Before shipping, a test lever is bolted to each robot's tool flange, and a laser tracker then measures from it, so the two must share one axis. Flange and lever each have a round recess, 63 mm H7 and 6 mm deep, and these face each other. Six M8 screws clamp the faces together and carry the load; a dowel sets the angle. What's missing is the piece that centres one on the other without keeping the faces apart. It should go in and out by hand. 300 a year, used indoors.

Two equal recesses face to face call for a loose ring that sits half in each. Its outside is 62.96 mm, so it slides into the H7 bores by hand and still centres within a few hundredths.

Together the recesses are 12 mm deep. The ring is 11.5 mm, which leaves 0.5 mm free, so the faces always meet and the screws clamp metal on metal.

The screws carry the load, so the ring needs no strength, only a true outside. I turn it from C45 tube and part it off. The 50 mm bore leaves a wall of about 6.5 mm, stiff enough to stay round in the chuck. Chamfers of 0.5 mm on all edges help it into the recesses and clear their corners, and blackening keeps off rust without adding noticeable thickness.

CAD program (FreeCAD, mm):

```python
"""Centring ring."""

import FreeCAD as App
import Part
from FreeCAD import Vector

PILOT_PLAY = 0.04
ISO_RECESS = (63, 6)

outside = (ISO_RECESS[0] - PILOT_PLAY) / 2
inside = 50 / 2
high = 2 * ISO_RECESS[1] - 0.5
chamfer = 0.5

profile = Part.makePolygon([
    Vector(outside - chamfer, 0, 0),
    Vector(outside, 0, chamfer),
    Vector(outside, 0, high - chamfer),
    Vector(outside - chamfer, 0, high),
    Vector(inside + chamfer, 0, high),
    Vector(inside, 0, high - chamfer),
    Vector(inside, 0, chamfer),
    Vector(inside + chamfer, 0, 0),
    Vector(outside - chamfer, 0, 0),
])

result = Part.Face(profile).revolve(Vector(0, 0, 0), Vector(0, 0, 1), 360)
Part.show(result)
```
